Eight coils of a two-phase motor must be joined four in series a phase and connected to a four-core lead. This piece does the joining, on top of the coil ends.

Measured from the motor's axis, with x toward the lead:

- Sixteen coil tails, 0.8 mm bare, at (23.6, ±7) mm and the same about each 45 degrees.
- It rests on a plastic carrier with eight pins, 1.2 mm thick and 1.2 mm high, at radius 27.9 mm, 22.5 degrees off the tails' axes.
- A bearing hub of up to 36.7 mm passes through it. The surrounding room is an octagon of about 53.9 mm across flats.
- The room's wall ends at x = 30 mm and has an opening 15 mm wide. The lead's cores, 0.5 mm² each, are soldered outside it, short of x = 35 mm.
- 5 A a phase, up to 120 C, varnish bake; 20,000 a year.

Loose joints between sixteen tails would take hand work and need sleeves; a printed board makes the links by its copper. It is FR4, 1.2 mm thick, with 2 oz copper, phase A on one side and phase B on the other, so the two rings don't cross.

The outline is an octagon, 52.8 mm across flats, with a 37.6 mm bore that clears the hub. Eight notches, 1.4 mm wide and open at the corners, drop over the carrier's pins. The tails enter 1.1 mm holes.

A tab 12.4 mm wide runs through the wall's opening to 33.3 mm from the axis. Its four 1.2 mm holes stand at 31.4 mm, 2.8 mm apart, so the lead is soldered outside the wall and away from the winding. That also allows soldering after the bake.

CAD program (CadQuery, mm):

```python
"""Coil board."""

import math
import cadquery as cq

POLES = 8
PLATE_BORE = 37.6
PIN_D = 1.2
PIN_R = 27.9
TAIL_X, TAIL_Y = 23.6, 7
COIL_BOARD_T, COIL_BOARD_OUT = 1.2, 26.4
TAIL_HOLE, PHASE_HOLE = 1.1, 1.2
TAB_W, TAB_REACH = 12.4, 33.3  # carries the power lead's joints out through the wall's opening, clear of the winding
PHASE_PAD_X, PHASE_PITCH = 31.4, 2.8


def turned(x, y, degrees):
    c, s = math.cos(math.radians(degrees)), math.sin(math.radians(degrees))
    return x * c - y * s, x * s + y * c


POLE_ANGLES = [360 / POLES * k for k in range(POLES)]
HALF_POLE = 180 / POLES
COIL_TAILS = [turned(TAIL_X, side * TAIL_Y, a) for a in POLE_ANGLES for side in (-1, 1)]
PHASE_PADS = [(PHASE_PAD_X, PHASE_PITCH * (k - 1.5)) for k in range(4)]

tab = cq.Workplane("XY").box(TAB_REACH, TAB_W, COIL_BOARD_T, centered=(False, True, False))

openings = (
    cq.Workplane("XY")
    .circle(PLATE_BORE / 2)
    .polarArray(PIN_R + 1, HALF_POLE, 360, POLES)
    .slot2D(2 + PIN_D + 0.2, PIN_D + 0.2)
    .pushPoints(COIL_TAILS)
    .circle(TAIL_HOLE / 2)
    .pushPoints(PHASE_PADS)
    .circle(PHASE_HOLE / 2)
    .extrude(COIL_BOARD_T)
)

board = (
    cq.Workplane("XY")
    .polygon(POLES, 2 * COIL_BOARD_OUT, circumscribed=True)
    .extrude(COIL_BOARD_T)
    .union(tab)
    .edges("|Z")
    .edges(
        cq.selectors.BoxSelector(
            (0, -TAB_W / 2 - 0.1, -1),
            (TAB_REACH + 1, TAB_W / 2 + 0.1, COIL_BOARD_T + 1),
        )
    )
    .fillet(1)
    .cut(openings)
)

result = board
```
